In a toy dart launcher, a puff of air has to cross from a fixed cylinder into a turning drum. This part seals the crossing.

It stands in a round sleeve 4.6 mm deep, 4.76 mm across at the floor and 4.86 at the mouth. From 1.6 mm above the floor, a slit about 1.8 mm wide opens the sleeve towards the drum's axis. Taking the sleeve's floor as zero, the flat back of the drum passes at 5.0 mm. A 2.4 mm air hole opens in the middle of the floor, and an equal one in the drum stops opposite it.

Between shots the drum turns 72°, sliding across the part, which is greased. The drum's drive is small, so keep the contact force near 1 N. The air reaches about 0.07 MPa, for an instant. Room temperature, indoors. 100,000 a year.

A stiff seal would need exact lengths to press with only 1 N, so this one is a soft tube that is simply too long. It is 5.5 mm long and the drum leaves 5.0, so it is always squeezed by 0.5.

Moulded in TPE of Shore 30 A, with a modulus near 1.1 MPa, it presses with 0.09 × 1.1 × 11 mm² = 1.1 N.

The outside is 4.8 mm, a light press at the sleeve's floor. Apart from the slit, only 0.4 mm stands free between sleeve and drum, so the sliding drum cannot fold the tip away from the air hole. A small chamfer round the tip lets the drum's edges ride over it.

The bore is 2.8 mm at the foot and 3.2 at the tip. It clears the 2.4 mm holes all round, and the taper releases the core pin. The mould parts at the foot, which keeps flash off the sealing tip.

CAD program (CadQuery, mm):

```python
"""Nozzle. A greased tube of Shore 30 A that presses on the back of the drum with 1 N. The sleeve holds it to 0.4 from the drum, so it stays over the air hole.
The sleeve's floor, the brief's zero, lies at z = 15 here, and the back of the drum at z = 20."""

import cadquery as cq

DRUM_REAR = 20
BULKHEAD = 13
NOZZLE_D = 4.8
NOZZLE_BORE = 3.2
NOZZLE_SQUEEZE = 0.5

PLATE = 2

front, tip = BULKHEAD + PLATE, DRUM_REAR + NOZZLE_SQUEEZE
nozzle = (
    cq.Workplane("XZ")
    .polyline([
        (NOZZLE_BORE / 2 - 0.2, front),
        (NOZZLE_D / 2, front),
        (NOZZLE_D / 2, tip - 0.3),
        (NOZZLE_D / 2 - 0.2, tip),
        (NOZZLE_BORE / 2, tip),
    ])
    .close()
    .revolve(360, (0, 0, 0), (0, 1, 0))
)

result = nozzle
```
